This is the fixed foot and column of a small robot arm, used indoors; 800 are needed a year. Heights are from the mounting face, plan sizes from the waist axis. Below are M8 threads on a 135 mm square, a locating edge 81 mm to the right and a 5 mm pin, 63 mm to the left, whose flank is 81 mm to the rear. A reducer (flange 95 × 8 mm, body 74 mm, twelve M3 on 84 mm) seats at 151 mm, and the shoulder turns above it at 168 mm. A motor, 60 mm square and 70 mm long, stands 47.4 mm behind the axis; its plate screws up against a face at 99 mm with two M4, 74 mm apart. A 64 × 154 mm connector panel closes the rear, on a face at 116 mm, with six M3. A 1.5 mm bottom plate screws up against a face at 5 mm with four M3. A stop slider, 11.2 mm wide and 20 mm high, runs at 57.5 mm radius, pushed by the shoulder's pin, which is 10 mm thick and reaches down to 160 mm. The slider swings 88° to each side of the rear, where it meets a polyurethane buffer, 10 mm square and 55 mm long, in the same groove. A 3 mm gauge pin enters from above, 74 mm behind the axis. Peak overturning moment is 150 N m; the stop takes about 26 J.

A hollow column with ledges and a deck inside suits a sand casting round one core, in A356, milled from three sides. The column has a 67 mm radius at the top and widens downward with 1.2° of draft; its walls are 5 mm.

The foot is 160 mm square and 16 mm thick, faced to 14.5 mm under the bolt heads. Tipping about its edge, 150 N m pulls the two far bolts with 150 / (2 × 0.1475) = 510 N each, little for M8. Three milled pads, 81 mm from the axis, meet the edge and the pin.

Ten millimetres of metal lie under the reducer's flange. The slider's groove, 12 mm wide and 20 mm deep where the slider runs, leaves at least 3.5 mm of wall on both sides. The rear roof is 10 mm thick, so the gauge hole can end blind at 6 mm and the pin cannot drop inside. A 46 × 141 mm rear opening gives access behind the panel.

CAD program (CadQuery, mm):

```python
"""Base."""

import math
import cadquery as cq

DRAFT = math.tan(math.radians(1.2))  # castings
WALL = 5
STOCK = 2
LEAD_IN = 0.5
PITCH = {2.5: 0.45, 3: 0.5, 4: 0.7, 5: 0.8, 6: 1, 8: 1.25}
CLEAR = {2.5: 2.9, 3: 3.4, 4: 4.5, 5: 5.5, 6: 6.6, 8: 9}


def ring(pcd, count, start=0):
    """Places on a bolt circle."""
    turns = [math.radians(start + 360 * k / count) for k in range(count)]
    return [(pcd / 2 * math.cos(t), pcd / 2 * math.sin(t)) for t in turns]


def spanned(chord, radius):
    """The angle that a chord takes of its circle."""
    return 2 * math.degrees(math.asin(chord / 2 / radius))


def grid(us, vs):
    return [(u, v) for u in us for v in vs]


def rect(u0, u1, v0, v1, r):
    """An outline is a row of circles (u, v, radius), anticlockwise, joined by tangents."""
    return [(u0 + r, v0 + r, r), (u1 - r, v0 + r, r), (u1 - r, v1 - r, r), (u0 + r, v1 - r, r)]


SIZE_20 = dict(od=95, flange=8, pcd=84, screws=12, m=3, screw_length=14, body=74, out_z=19)
PILOT = 2  # how deep an output or input end sits in what it drives
BELTS = dict(J1=dict(pitch=3, teeth=72, driven=48, driver=32))


def pitch_radius(belt, teeth):
    return teeth * belt["pitch"] / (2 * math.pi)


def centres(belt):
    """The distance between the pulleys at which the belt is taut."""
    length = belt["teeth"] * belt["pitch"]
    r1, r2, c = pitch_radius(belt, belt["driven"]), pitch_radius(belt, belt["driver"]), length / 3
    for _ in range(20):
        a = math.asin((r1 - r2) / c)
        c = (length - r1 * (math.pi + 2 * a) - r2 * (math.pi - 2 * a)) / (2 * math.cos(a))
    return c


FOOT, FOOT_HIGH, FOOT_SEAT, FOOT_RELIEF = rect(-80, 80, -80, 80, 12), 16, 14.5, 5
FOOT_BOLTS = grid((-67.5, 67.5), (-67.5, 67.5))
COLUMN_R, BASE_TOP = 67, 167
BASE_PLAN = [(0, 0, COLUMN_R), (46, 30, 21), (26, 106, 12), (-26, 106, 12), (-46, 30, 21)]
BASE_ROOM = [(0, 0, COLUMN_R - WALL), (46, 30, 16), (25, 99, 8), (-25, 99, 8), (-46, 30, 16)]
BASE_REAR = 116  # face of the connector panel
BASE_ROOF = 10  # behind the column; the origin hole ends blind in it
DATUM, DATUM_HIGH = 81, 6  # milled reference faces of the foot: two lie against the locating edge, one against the pin
DATUM_PADS = [rect(70, DATUM + STOCK, -62, -42, 2), rect(70, DATUM + STOCK, 42, 62, 2), rect(-68, -58, 70, DATUM + STOCK, 2)]
DOG_PIN_OUT = 8
DOG_PATH = 57.5
DOG_GROOVE = 12
DOG_WIDE = 11.2
DOG_HIGH = 20
DOG_ARC = 15
DOG_SWING = 88
DOG_BUFFER_LONG = 55
DOG_BUFFER_FROM, DOG_BUFFER_ARC = DOG_SWING + DOG_ARC + spanned(DOG_WIDE, DOG_PATH) / 2, math.degrees(DOG_BUFFER_LONG / DOG_PATH)
DOG_GROOVE_END = DOG_BUFFER_FROM + DOG_BUFFER_ARC - 3
ORIGIN_PIN, ORIGIN_DEEP = 3, 5
ORIGINS = dict(J1=(0, 74))  # reamed holes
J1_OUT = BASE_TOP + 1 + PILOT  # height of the reducer's output face, which sits in the shoulder
J1_SEAT = J1_OUT - SIZE_20["out_z"]
DECK = 10  # metal under a reducer's flange
MOTOR_AT = dict(J1=(0, centres(BELTS["J1"])))
J1_PLATE_SLOTS = grid((-37, 37), (MOTOR_AT["J1"][1],))
J1_LEDGE = 99
BOTTOM_PLATE = [(0, 0, 76), (50, 16, 26), (24, 104, 9), (-24, 104, 9), (-50, 16, 26)]
BOTTOM_SCREWS = [(-71, 10), (71, 10), (-35, -62), (35, -62)]
PANEL_SCREWS = grid((-27.5, 27.5), (16, 78, 161))
RUN_OUT = 1.6  # pitches of drilled hole under a thread


def tangents(circles, grow=0):
    """The straight stretches of an outline, each from one circle to the next."""
    lines = []
    for (u0, v0, r0), (u1, v1, r1) in zip(circles, circles[1:] + circles[:1]):
        out = math.atan2(v1 - v0, u1 - u0) - math.acos((r0 - r1) / math.hypot(u1 - u0, v1 - v0))
        lines.append([(u + (r + grow) * math.cos(out), v + (r + grow) * math.sin(out)) for u, v, r in ((u0, v0, r0), (u1, v1, r1))])
    return lines


def outline(circles, z, grow=0):
    lines = tangents(circles, grow)
    path = cq.Workplane("XY", origin=(0, 0, z)).moveTo(*lines[0][0])
    for (_, b), (c, _) in zip(lines, lines[1:] + lines[:1]):
        path = path.lineTo(*b).tangentArcPoint(c, relative=False)
    return path.close()


def slab(circles, a, b, grow=0, draft=0):
    """An outline drawn out from a to b, narrowing by the draft."""
    if draft:
        ends = [outline(circles, a, grow).val(), outline(circles, b, grow - draft * abs(b - a)).val()]
        return cq.Workplane(obj=cq.Solid.makeLoft(ends, True))
    return outline(circles, a, grow).extrude(b - a)


def rods(d, places, a, b):
    return cq.Workplane("XY", origin=(0, 0, a)).pushPoints(places).circle(d / 2).extrude(b - a)


def tapped(plane, origin, m, places, deep):
    """Threaded holes with their run-out; deep is counted along the normal of the plane."""
    run_out = math.copysign(RUN_OUT * PITCH[m], deep)
    thread = cq.Workplane(plane, origin=origin).pushPoints(places).circle(m / 2).extrude(deep)
    drilled = cq.Workplane(plane, origin=origin).pushPoints(places).circle((m - PITCH[m]) / 2).extrude(deep + run_out)
    return thread.union(drilled)


def base_skin():
    top = BASE_TOP + STOCK
    skin = slab(FOOT, -STOCK, FOOT_HIGH, draft=DRAFT).faces(">Z").edges().fillet(2.5)
    skin = skin.union(slab(BASE_PLAN, -STOCK, top, DRAFT * top, DRAFT))
    column = outline(BASE_PLAN, FOOT_HIGH, DRAFT * (BASE_TOP - FOOT_HIGH)).val()

    def at_column(edge):
        middle = edge.positionAt(0.5)
        return abs(middle.z - FOOT_HIGH) < 0.1 and column.distance(cq.Vertex.makeVertex(*middle.toTuple())) < 0.1

    skin = skin.edges().filter(at_column).fillet(3)
    for pad in DATUM_PADS:
        skin = skin.union(slab(pad, -STOCK, DATUM_HIGH, draft=DRAFT))
    return skin


def base_room():
    y = MOTOR_AT["J1"][1]
    room = slab(BASE_ROOM, -10, J1_SEAT - DECK, DRAFT * (BASE_TOP + 10), DRAFT).faces(">Z").edges().fillet(4)
    rear = slab([(32, 76, 7), (24, 99, 7), (-24, 99, 7), (-32, 76, 7)], 130, BASE_TOP - BASE_ROOF, draft=DRAFT)
    room = room.union(rear.faces(">Z").edges().fillet(4))
    for u0, u1 in ((-70, -32), (32, 70)):  # ledges for the motor plate
        room = room.cut(slab(rect(u0, u1, y - 6, y + 6, 5), J1_LEDGE - STOCK, BASE_TOP))
    return (
        room
        .union(rods(SIZE_20["body"] - 2 * STOCK, [(0, 0)], 130, BASE_TOP))
        .union(rods(SIZE_20["od"] + 1 - 2 * STOCK, [(0, 0)], J1_SEAT + STOCK, BASE_TOP + 10))
    )


def reducer_seat():
    """The bore for the flange and the seat for the body, with its lead-in."""
    flange_r, body_r = (SIZE_20["od"] + 1) / 2, SIZE_20["body"] / 2
    return (
        cq.Workplane("XZ")
        .polyline([
            (0, J1_SEAT - DECK - 1),
            (body_r, J1_SEAT - DECK - 1),
            (body_r, J1_SEAT - LEAD_IN),
            (body_r + LEAD_IN, J1_SEAT),
            (flange_r, J1_SEAT),
            (flange_r, BASE_TOP + 1),
            (0, BASE_TOP + 1),
        ])
        .close()
        .revolve(360, (0, 0, 0), (0, 1, 0))
    )


def dog_groove():
    """The deep part of the groove, round at both ends."""
    inner, outer = DOG_PATH - DOG_GROOVE / 2, DOG_PATH + DOG_GROOVE / 2
    start, end = math.radians(90 - DOG_GROOVE_END), math.radians(90 + DOG_GROOVE_END)

    def polar(r, t):
        return (r * math.cos(t), r * math.sin(t))

    return (
        cq.Workplane("XY", origin=(0, 0, BASE_TOP - DOG_HIGH))
        .moveTo(*polar(outer, start))
        .threePointArc((0, outer), polar(outer, end))
        .tangentArcPoint(polar(inner, end), relative=False)
        .threePointArc((0, inner), polar(inner, start))
        .tangentArcPoint(polar(outer, start), relative=False)
        .close()
        .extrude(DOG_HIGH - DOG_PIN_OUT)
    )


base = base_skin().cut(base_room())

# bottom, top and rear faces
base = base.intersect(
    cq.Workplane("XY", origin=(-400, -400, 0)).box(800, 400 + BASE_REAR, BASE_TOP, centered=False)
)

# from below
base = (
    base
    .cut(slab(BOTTOM_PLATE, -1, FOOT_RELIEF, 0.5))
    .cut(slab(rect(-36, 36, -100, -50, 9), -1, FOOT_RELIEF))
    .cut(tapped("XY", (0, 0, FOOT_RELIEF), 3, BOTTOM_SCREWS, 6))
    .cut(rods(CLEAR[8], FOOT_BOLTS, -1, FOOT_HIGH))
    .cut(rods(20, J1_PLATE_SLOTS, J1_LEDGE - STOCK - 1, J1_LEDGE))
    .cut(tapped("XY", (0, 0, J1_LEDGE), 4, J1_PLATE_SLOTS, 8.5))
    .cut(slab(rect(DATUM, DATUM + 24, -75, 75, 9), -1, DATUM_HIGH + 1))
    .cut(slab(rect(-75, -52.5, DATUM, DATUM + 12, 5.5), -1, DATUM_HIGH + 1))
)

# from the rear
base = (
    base
    .cut(
        cq.Workplane("XZ", origin=(0, BASE_REAR + 1, (18 + 159) / 2))
        .rect(46, 159 - 18)
        .extrude(BASE_REAR + 1 - 104)
        .edges("|Y")
        .fillet(6)
    )
    .cut(tapped("XZ", (0, BASE_REAR, 0), 3, PANEL_SCREWS, 7))
)

# from above
screw_deep = SIZE_20["screw_length"] - SIZE_20["flange"] + 2 * PITCH[SIZE_20["m"]]
base = (
    base
    .cut(reducer_seat())
    .cut(tapped("XY", (0, 0, J1_SEAT), SIZE_20["m"], ring(SIZE_20["pcd"], SIZE_20["screws"]), -screw_deep))
    .cut(rods(ORIGIN_PIN, [ORIGINS["J1"]], BASE_TOP - ORIGIN_DEEP - 0.5, BASE_TOP + 1))
    .cut(rods(ORIGIN_PIN - 0.2, [ORIGINS["J1"]], BASE_TOP - ORIGIN_DEEP - 1, BASE_TOP - ORIGIN_DEEP))
    .cut(rods(17, FOOT_BOLTS, FOOT_SEAT, FOOT_HIGH + 1))
    .cut(
        cq.Workplane("XY", origin=(0, 0, BASE_TOP - DOG_PIN_OUT))
        .circle(DOG_PATH + DOG_GROOVE / 2)
        .circle(DOG_PATH - DOG_GROOVE / 2)
        .extrude(DOG_PIN_OUT + 1)
    )
    .cut(dog_groove(), clean=False)
)

result = base
```
